In a pump's latch bolt this rod joins a swivel to an adjusting screw and carries up to 22 N of pull. From its seat on the swivel, a flat face 5.1 mm wide with an M3 hole 6 mm deep, it passes a 6 mm fork slot between 9 and 13 mm; a sliding collar with a recess 5.2 mm wide and 1.8 mm deep has its near face at 12.2 mm and must be stopped after 1.2 mm of travel towards the seat. The M3 screw has a plain guide 3.46 mm across that ends at 10.3 mm, then a 1 mm neck and 4.5 mm of thread, and has to meet a firm stop three turns (1.5 mm) further in; a hand may push the screw's head with 50 N sideways, 31 mm from the seat, and we need 1,000 a year that stand ethanol.

The collar fixes the length: its recess floor lies at 14.0 mm and must land after 1.2 mm, so the rod ends at 12.8 mm. At 5 mm across it clears the fork by 0.5 mm a side and the recess by 0.1 mm.

The far end has a socket 3.6 mm wide and 4 mm deep, then 6.5 mm of M3 thread. The socket steadies the screw's guide, and its floor, at 8.8 mm, is the stop three turns in.

The near end is an M3 stud 4.5 mm long with a 2.3 mm relief, so that the shoulder seats fully. That matters under the 50 N push: 1,550 N mm would tilt the shoulder unless the stud holds it with about 1,820 N. This is 440 MPa in the relief, too much for soft stainless, so I turn the rod from 17-4PH. It must be screwed in tight.

The model, in FreeCAD:

```python
"""Swing rod."""

import FreeCAD as App
import Part
from FreeCAD import Vector

M3 = 3
BREAK = 0.3
ROD_D = 5
SEAT_AT = 3.1
STUD_L = 4.5
SOCKET_D, SOCKET_L, ROD_THREAD_L = 3.6, 4, 6.5  # the screw's guide enters the rod's end, and its floor is the tight stop
RELIEF_D, RELIEF_L = 2.3, 1
COLLAR_AT = 15.3
SHROUD_L = 1.8
COLLAR_FREE = 1.2
ROD_END = COLLAR_AT + SHROUD_L - COLLAR_FREE
ROD_L = ROD_END - SEAT_AT


def rims(part, z):
    """The circles of a turned piece at height z, smallest first."""
    circles = [e for e in part.Edges if isinstance(e.Curve, Part.Circle) and abs(e.CenterOfMass.z - z) < 0.01]
    return sorted(circles, key=lambda e: e.Curve.Radius)


rod = Part.makeCylinder(ROD_D / 2, ROD_L)
relief = Part.makeCylinder(RELIEF_D / 2, RELIEF_L, Vector(0, 0, -RELIEF_L))
stud = Part.makeCylinder(M3 / 2, STUD_L - RELIEF_L, Vector(0, 0, -STUD_L))
p = rod.multiFuse([relief, stud]).removeSplitter()
p = p.makeChamfer(BREAK, rims(p, ROD_L) + rims(p, -STUD_L))

socket = Part.makeCylinder(SOCKET_D / 2, SOCKET_L, Vector(0, 0, ROD_L - SOCKET_L))
thread = Part.makeCylinder(M3 / 2, SOCKET_L + ROD_THREAD_L, Vector(0, 0, ROD_L - SOCKET_L - ROD_THREAD_L))
p = p.cut(socket.fuse(thread)).removeSplitter()

result = p
Part.show(result)
```
